In the hub motor of a robotic mower's wheel, this ring turns round a 129 mm stator, carries 30 magnets, 3 mm thick, on a 136 mm bore, and closes their magnetic circuit. A cover closes each end: the flanges' faces are 36 mm apart, the spigots are 135.94 mm across and 4.5 mm long with an O-ring from 1.3 to 3.3 mm behind the face, and five M4 x 10 screws on a 144 mm circle pass 4 mm of flange. The wheel's rim leaves 152.4 mm round it, the peak torque is 10 N m, wet grass surrounds it, and 20,000 are needed a year.

The magnets' flux has to return through the ring, so it must be magnetic: mild steel S235, turned from tube, which wastes little metal on a ring this thin. Zinc plating protects it from the wet.

It is 152 mm outside, which leaves 0.2 mm to the rim all round, and the wall is 8 mm. A pole is 14.2 mm wide, and half its flux goes each way; with 1 T in the gap the wall carries 7.1 / 8 = 0.9 T, well below saturation. The same wall leaves 2 mm of steel on each side of an M4 thread in its middle.

The screws reach 6 mm into the ring, so the threads are 8 mm deep in blind holes from both ends. Solid steel remains between them, and no water can pass.

Both ends of the bore have a slim chamfer, 1 mm long. It leads the O-ring in and stops before the place where it seals.

The part in FreeCAD (millimetres):

```python
"""Rotor ring."""

import FreeCAD as App
import Part
from FreeCAD import Vector
from math import cos, radians, sin

STUDS = 5
RING_OD, RING_ID, RING_L, RING_SCREW_R, RING_SCREWS = 152, 136, 36, 72, STUDS


def around(count, radius, phase=0):
    return [(radius * cos(radians(phase + 360 * k / count)), radius * sin(radians(phase + 360 * k / count))) for k in range(count)]


RING_SCREW_SPOTS = around(RING_SCREWS, RING_SCREW_R, 180 / STUDS)  # one between each two of the outer cover's five bosses, which drive the wheel's rim, so the rim seats in all five positions
RING_TAP_DEPTH = 8
RING_DRILL_DEPTH = 10.5
CHAMFER = 0.5


def tapped(x, y, z, way, d, pitch, thread, depth):
    """A blind tapped hole that opens at z and runs up (1) or down (-1), with its tap drill's hole beyond."""
    core = (d - pitch) / 2
    axis = Vector(0, 0, way)
    mouth = Part.makeCylinder(d / 2, thread, Vector(x, y, z), axis)
    drill = Part.makeCylinder(core, depth - thread, Vector(x, y, z + way * thread), axis)
    tip = Part.makeCone(core, 0, 0.6 * core, Vector(x, y, z + way * depth), axis)
    return mouth.multiFuse([drill, tip])


outside, inside = RING_OD / 2, RING_ID / 2
rotor = Part.makeCylinder(outside, RING_L)
rotor = rotor.cut([
    Part.makeCone(inside + CHAMFER, inside, 2 * CHAMFER),
    Part.makeCylinder(inside, RING_L - 4 * CHAMFER, Vector(0, 0, 2 * CHAMFER)),
    Part.makeCone(inside, inside + CHAMFER, 2 * CHAMFER, Vector(0, 0, RING_L - 2 * CHAMFER)),
])
rotor = rotor.cut([tapped(x, y, z, way, 4, 0.7, RING_TAP_DEPTH, RING_DRILL_DEPTH) for x, y in RING_SCREW_SPOTS for z, way in ((0, 1), (RING_L, -1))])

result = rotor
Part.show(result)
```
